This is the skin round a drone's wing spar, between the fuselage and the boom that carries the motors; the spar takes the flight loads. With x outward from the aircraft's centre and z up from its belly, the skin fills x = 165 to 400. At the fuselage it must match an opening 156 mm long in chord, from z = 61 to 109, in a 1.5 mm shell that thickens to 2.9 mm at the leading and trailing edges. At the boom it meets a shell 1.2 mm thick, 100 mm in chord, from z = 87 to 119. The spar is a 50 x 20 mm aluminium box that rises outward by 2°, with its centre at z = 98.4 at x = 280. The skin has to slide on from the spar's inner end. It sees -10 to +40 °C. One shape serves both sides, 200 a year.

The spar carries the load, so the skin can be a thin fairing. I print it hollow in PA12, lying flat, with a 1.2 mm wall that thins to 1.0 mm over the shoulders beside the leading and trailing edges, then fill and paint it.

A spigot 16 mm long at each end enters the neighbouring shell. Each leaves at least 0.2 mm for adhesive and tapers slightly, so that it finds its way in. The spigots keep the outside surfaces flush without screws.

One rib, 2.4 mm thick at x = 280, seats the skin on the spar. Its opening is 0.2 mm larger than the box all round and follows the 2° rise, so the skin can slide along the whole spar. Two 8 mm holes, 36 mm either side of the spar's centre, let powder pass the rib.

Over 50 K, PA12 grows about 0.9 mm more than aluminium in this length. The seat and both spigots, where the ends move most, are therefore bedded in polyurethane, which gives, instead of epoxy.

CAD program (build123d, mm):

```python
"""Wing. A fairing that slides over the spar from its root; a spigot at each end."""

import math
from bisect import bisect
from itertools import accumulate
from build123d import *

def both(*points):
    """Each point and its twin across x = 0."""
    return [(side * x, *rest) for x, *rest in points for side in (1, -1)]


WALL = 1.5
FAIRING = 1.2
BOND = 0.2
ENDS = 1.9  # the fuselage's shell is so many times thicker at its leading and trailing edges; the root spigot is set in to suit
WIDEST = 82
HULL = [
    (0, -290, 300, 4, 143, (1.7, 2.6), WIDEST),
    (20, -283, 294, 5, 141, (1.7, 2.6), WIDEST),
    (40, -255, 272, 7, 136, (1.7, 2.6), WIDEST),
    (60, -205, 232, 13, 128, (1.7, 2.6), WIDEST),
    (80, -148, 160, 28, 118, (1.8, 2.4), WIDEST),
    (100, -110, 112, 49, 112, (2, 2.2), WIDEST),
    (130, -88, 88, 57, 110, (2, 2), WIDEST),
    (180, -75, 75, 62, 109, (2, 2), WIDEST),
    (275, -62, 62, 74, 114, (2, 2), 92),
    (395, -50, 50, 87, 119, (2, 2), 103),
    (450, -52, 52, 91, 119, (2, 2), 105),
    (485, -68, 68, 93, 119, (2, 2), 106),
    (520, -94, 94, 95, 119, (2, 2), 107),
]
SPAN = [(-row[0], *row[1:]) for row in HULL[:0:-1]] + HULL
WING_ROOT, WING_TIP, SPIGOT = 165, 400, 16
WING_RIBS, RIB_T, RIB_HOLES = (280, 440), 2.4, (36, 8)  # x of the ribs that seat the skins on the spar: 280 lies in this part, 440 in the boom's shell; holes for the powder: y, diameter
BOX_SPAR = (50, 20)
BOX_SPAR_R = 1
DIHEDRAL = 2
RIM = 2
BOOM_X, BOOM_Z = 526, 107


def section(x, y0, y1, z0, z1, n, mid):
    """The outline across X at x: y0 to y1 wide at height mid, z0 to z1 high. n above and below: 2 is an ellipse, 3 is full."""
    y, half, edges = (y0 + y1) / 2, (y1 - y0) / 2, []
    for high, power in zip((z1 - mid, z0 - mid), n):
        turns = [k * math.pi / 400 for k in range(401)]
        fine = [Vector(0, math.copysign(abs(math.cos(t)) ** (2 / power), math.cos(t)), round(math.sin(t), 9) ** (2 / power)) for t in turns]
        run = [0, *accumulate((b - a).length for a, b in zip(fine, fine[1:]))]
        spots = [(bisect(run, s := run[-1] * k / 10) - 1, s) for k in range(1, 10)]
        unit = [fine[0], *(fine[i] + (fine[i + 1] - fine[i]) * ((s - run[i]) / (run[i + 1] - run[i])) for i, s in spots), fine[-1]]
        ways = [Vector(0, 0, way * high * run[-1] / 10) for way in (1, -1)]
        edges.append(Edge.make_spline([Vector(x, y + half * p.Y, mid + high * p.Z) for p in unit], ways, parameters=list(range(11)), scale=False))
    return Wire(edges)


def between(rows, x):
    """The row at x, on smooth curves through the given rows that never overshoot them."""
    flat = [(*r[:5], *r[5], r[6]) for r in rows]
    steps = [b[0] - a[0] for a, b in zip(flat, flat[1:])]
    rates = [[(v - u) / h for u, v in zip(a, b)] for a, b, h in zip(flat, flat[1:], steps)]
    slopes = [rates[0], *([2 * p * q / (p + q) if p * q > 0 else 0 for p, q in zip(a, b)] for a, b in zip(rates, rates[1:])), rates[-1]]
    k = min(max(bisect([r[0] for r in flat], x) - 1, 0), len(steps) - 1)
    t, h = (x - flat[k][0]) / steps[k], steps[k]
    r = [(1 + 2 * t) * (1 - t) ** 2 * a + t * (1 - t) ** 2 * h * p + t * t * (3 - 2 * t) * b + t * t * (t - 1) * h * q for a, b, p, q in zip(flat[k], flat[k + 1], slopes[k], slopes[k + 1])]
    return (*r[:5], (r[5], r[6]), r[7])


def body(rows, x0, x1, count, wall=0.0, at=Plane.XY, lead=0.0, ends=1.0):
    """A smooth solid along X from x0 to x1 through count sections; with wall, the room inside it. lead: so much smaller at x1. ends: times the wall, along Y."""
    wires = []
    for k in range(count):
        x, inset = x0 + (x1 - x0) * k / (count - 1), wall + lead * k / (count - 1)
        a, r, b = (between(rows, x + d) for d in (-0.5, 0, 0.5))
        wires.append(at * section(x, *(r[i] + inset * math.hypot(ends if i < 3 else 1, b[i] - a[i]) * (1 if i % 2 else -1) for i in range(1, 5)), *r[5:]))
    return Solid.make_loft(wires)


WING_SPAR = Pos(BOOM_X, 0, BOOM_Z) * Rot(0, -DIHEDRAL, 0)  # its origin lies on the boom's centre line


def spar_sleeve(x0, x1, gap):
    """The wing spar's outline, so much larger all round, from x0 to x1."""
    with BuildPart() as sleeve:
        with BuildSketch(Plane.YZ.offset(x0 - BOOM_X)):
            RectangleRounded(BOX_SPAR[0] + 2 * gap, BOX_SPAR[1] + 2 * gap, BOX_SPAR_R + gap)
        extrude(amount=x1 - x0)
    return WING_SPAR * sleeve.part


def wing_room(x0, x1):
    """The air in a length of the wing, between its ribs."""
    seat = spar_sleeve(x0, x1, BOND)
    with BuildPart() as ribs:
        for x in WING_RIBS:
            with BuildSketch(Plane.YZ.offset(x)):
                with Locations((0, between(SPAN, x)[6])):
                    Rectangle(200, 100)
                    with Locations(*both((RIB_HOLES[0], 0))):
                        Circle(RIB_HOLES[1] / 2, mode=Mode.SUBTRACT)
            extrude(amount=RIB_T)
        add(seat, mode=Mode.SUBTRACT)
    with BuildPart() as room:
        add(body(SPAN, x0, x1, 13, FAIRING))
        add(ribs.part, mode=Mode.SUBTRACT)
    return room.part


room, root, tip = wing_room(WING_ROOT + RIM, WING_TIP - RIM), WING_ROOT - SPIGOT, WING_TIP + SPIGOT
straight, seat = [(x, *between(SPAN, WING_ROOT)[1:]) for x in (root - RIM, WING_ROOT + 2 * RIM)], spar_sleeve(root - 1, tip + 1, BOND)
with BuildPart() as wing:
    add(body(SPAN, WING_ROOT, WING_TIP, 13))
    add(body(straight, WING_ROOT + 1, root, 2, WALL + BOND + 0.2, lead=0.2, ends=ENDS))
    add(body(SPAN, WING_TIP - 1, tip, 3, FAIRING + BOND, lead=0.3))
    add(room, mode=Mode.SUBTRACT)
    add(body(straight, root - 1, WING_ROOT + RIM + 1, 2, WALL + FAIRING + BOND + 0.4, ends=ENDS), mode=Mode.SUBTRACT)
    add(body(SPAN, WING_TIP - RIM - 1, tip + 1, 3, 2 * FAIRING + BOND), mode=Mode.SUBTRACT)
    add(seat, mode=Mode.SUBTRACT)

result = wing.part
```
